When the operator unwinds our vise, something on the screw has to pull the sliding jaw back. That is this part's job. It sits on the screw's 19.95 mm journal, just ahead of the jaw's flat-faced iron sleeve, and turns with the screw.

Measured forward from the sleeve's face: the journal has a 6 mm cross hole at 7.4 mm, and the lead nut comes as near as 33 mm. About 0.4 mm of end play is wanted at the sleeve. The bed lies 15 mm below the screw's axis. The jaw leaves an arch 32 mm wide around it. The sleeve's bore is 20 mm. A spring pin 6 × 28 mm is on hand.

Normal pull is slight. If someone winds the jaw hard against its open stop, it reaches about 7 kN. The part is greased and out of sight. Yearly need: 1,500.

This is a plain ring, so it is turned from free-cutting bar and cross-drilled.

The bed sets the outside: at 28 mm across, the ring clears it by 1 mm and the arch by 2 mm a side. Inside the chamfer, that leaves a face 3.5 mm wide around the 20 mm bore to pull on the sleeve. The 28 mm pin then ends flush with the ring.

The length is 14 mm with the pin hole in the middle. With the hole in the journal 7.4 mm from the sleeve, this gives the 0.4 mm of end play, and 4 mm of steel remains on each side of the pin.

At 7 kN the pin bears on two walls of 4 × 6 mm, so 7,000 / 48 = 146 MPa, which this steel takes. A heavy 6 mm spring pin is rated at about 26 kN in double shear. The outer edges are chamfered by 0.5 mm.

The model, in FreeCAD:

```python
"""Collar. Its axis is z; the origin is mid-length, on the pin's axis.

The sleeve's face lies at z = 7.4.
"""

import FreeCAD as App
import Part
from FreeCAD import Vector

JOURNAL_D = 20
COLLAR_D = 28
COLLAR_L = 14
PIN_D = 6

collar = Part.makeCylinder(COLLAR_D / 2, COLLAR_L, Vector(0, 0, -COLLAR_L / 2))
rims = [e for e in collar.Edges if isinstance(e.Curve, Part.Circle)]
collar = collar.makeChamfer(0.5, rims)

bore = Part.makeCylinder(JOURNAL_D / 2, COLLAR_L + 2, Vector(0, 0, -COLLAR_L / 2 - 1))
collar = collar.cut(bore)

pin_hole = Part.makeCylinder(
    PIN_D / 2, COLLAR_D + 2, Vector(-COLLAR_D / 2 - 1, 0, 0), Vector(1, 0, 0)
)
collar = collar.cut(pin_hole)

result = collar
Part.show(result)
```
